A gas meter reads the flow at one spot, 252 mm downstream of its inlet face. Bends close ahead of it upset the profile, so we need something at the inlet that evens the flow out. It sits between two DN 50 PN 40 flanges, with a gasket on each side. Taking the pipe axis as datum, their raised faces are 102 mm across, the line's bore is 54.5 mm, and four M16 bolts run through on a 125 mm circle. Seen along the axis, the sensor points midway between two of them. The flanges are 165 mm outside, and nothing should stand out beyond them. Between 35 and 55% of the line's bore should stay open, to limit the pressure loss. The fitter must be able to see which way round it belongs, relative to the bolts and the sensor. Gas is at up to 40 bar and 180 °C and must pick up no rust. Yearly need: 3,000.

I use a flat perforated plate in 316L, 152 mm across and 7 mm thick. It has its own 18 mm bolt holes, so the line's bolts locate it and it cannot be left loose in the joint.

There are 19 flow holes of 8.5 mm: one in the centre, six at 11 mm radius, twelve at 22 mm. They open 1,078 of 2,333 mm², or 46%. The outermost edge, chamfer included, lies at 26.6 mm, inside the line's 27.25 mm radius, and at least 1.9 mm of metal stays between holes. The sensor is some 30 hole diameters behind, room for the jets to merge.

The blank is laser-cut. Both gasket faces are then turned, and the flow holes are drilled, because their size sets the jets. All round holes have 0.3 mm chamfers on both faces. Two V notches in the rim mark a bolt and the sensor's direction.

CAD program (build123d, mm):

```python
"""Conditioner."""

from build123d import *

EDGE = 0.3  # chamfer on the cut edges that a hand meets
BOLT_R, BOLT_D = 62.5, 18
BOLTS = PolarLocations(BOLT_R, 4, 45).locations
PLATE_R, PLATE_T, PLATE_EDGE = 76, 7, 0.5
JET_D, JET_PITCH = 8.5, 11
JETS = [Location(), *PolarLocations(JET_PITCH, 6), *PolarLocations(2 * JET_PITCH, 12)]
MARKS, MARK_DEPTH = (135, 180), 2.5  # V notches that line the plate up with a bolt and the sensor
UP = (Align.CENTER, Align.CENTER, Align.MIN)
CUT = Mode.SUBTRACT

with BuildPart() as plate:
    Cylinder(PLATE_R, PLATE_T, align=UP)
    chamfer(plate.edges().filter_by(GeomType.CIRCLE), PLATE_EDGE)
    with Locations(BOLTS):
        Hole(BOLT_D / 2)
    with Locations(JETS):
        Hole(JET_D / 2)
    chamfer([mouth.edge() for face in plate.faces().filter_by(Plane.XY) for mouth in face.inner_wires()], EDGE)
    with Locations([Rot(0, 0, turn) * Pos(PLATE_R - MARK_DEPTH, 0) * Rot(0, 0, -45) for turn in MARKS]):
        Box(6, 6, PLATE_T, align=Align.MIN, mode=CUT)

result = plate.part
```
